PCR plates have thin wells and need support from below when a heat press seals them. Please design one loose block that serves 96- and 384-well plates.

- **Load:** up to 200 N straight down, for a few seconds.
- **Tray:** the block drops into a recess of 111 x 75 mm with 4 mm corner radii, 5 mm below the floor of the plate nest.
- **96 wells:** 12 x 8 at 9 mm pitch, 5.9 mm wide under the deck. The deck takes the force. The wells hang less than 21 mm below it and must stay free. The skirt is 120 x 78 mm inside, reaches 14.5 mm below the deck, and mustn't touch the nest's floor.
- **384 wells:** 24 x 16 at 4.5 mm pitch. This plate stands on its tips.
- **Above:** the raised platen is 55 mm over the recess's floor.

It is cleaned with 70% ethanol. 800 a year.

The two plates carry their load differently, so each face of the block does one job.

One face has 96 holes of 6.2 mm, 21 mm deep. The wells hang free in them, and the deck bears on the lands between. Countersinks lead the tips in. The other face is a floor of 107 x 71 mm, 3 mm deep, for the 384 tips. Its rim stands 1.75 mm from the centres of the outer rows and keeps the plate in place.

With 4 mm of metal between holes and floor, the height is 21 + 4 + 3 = 28 mm. The top is then 23 mm above the nest's floor, and the skirt hangs 8.5 mm clear. With the floor face down, the block stands on its rim: 200 N / 355 mm² = 0.6 MPa.

At 110 x 74 mm it has 0.5 mm of play all round in the recess. Milled aluminium makes it 0.39 kg to lift, where steel would be 1.1 kg. It is tumbled, then anodised against wear and cleaning.

CAD program (CadQuery, mm):

```python
"""Support block."""

import cadquery as cq

BLOCK = (110, 74, 28)
BLOCK_R = 4
WELL_D = 6.2
WELL_DEEP = 21
BLOCK_EDGE = 0.5
WELLS, WELL_PITCH, RIM_W, RIM_R, RIM_DEEP = (12, 8), 9, 1.5, 2.6, 3  # 96 wells on one face, a floor for 384 on the other

block = (
    cq.Workplane("XY")
    .box(*BLOCK, centered=(True, True, False))
    .edges("|Z")
    .fillet(BLOCK_R)
    .faces("|Z")
    .edges()
    .chamfer(BLOCK_EDGE)
)

# the tips of all 384 wells stand on this floor, and the rim locates them
floor = (
    cq.Workplane("XY")
    .box(BLOCK[0] - 2 * RIM_W, BLOCK[1] - 2 * RIM_W, RIM_DEEP, centered=(True, True, False))
    .edges("|Z")
    .fillet(RIM_R)
)
block = block.cut(floor)

# 96 wells at pitch 9 hang free; the lands bear the deck
block = (
    block.faces(">Z")
    .workplane(origin=(0, 0, BLOCK[2]))
    .rarray(WELL_PITCH, WELL_PITCH, *WELLS)
    .cskHole(WELL_D, WELL_D + 2 * 0.5, 90, depth=WELL_DEEP)
)

result = block
```
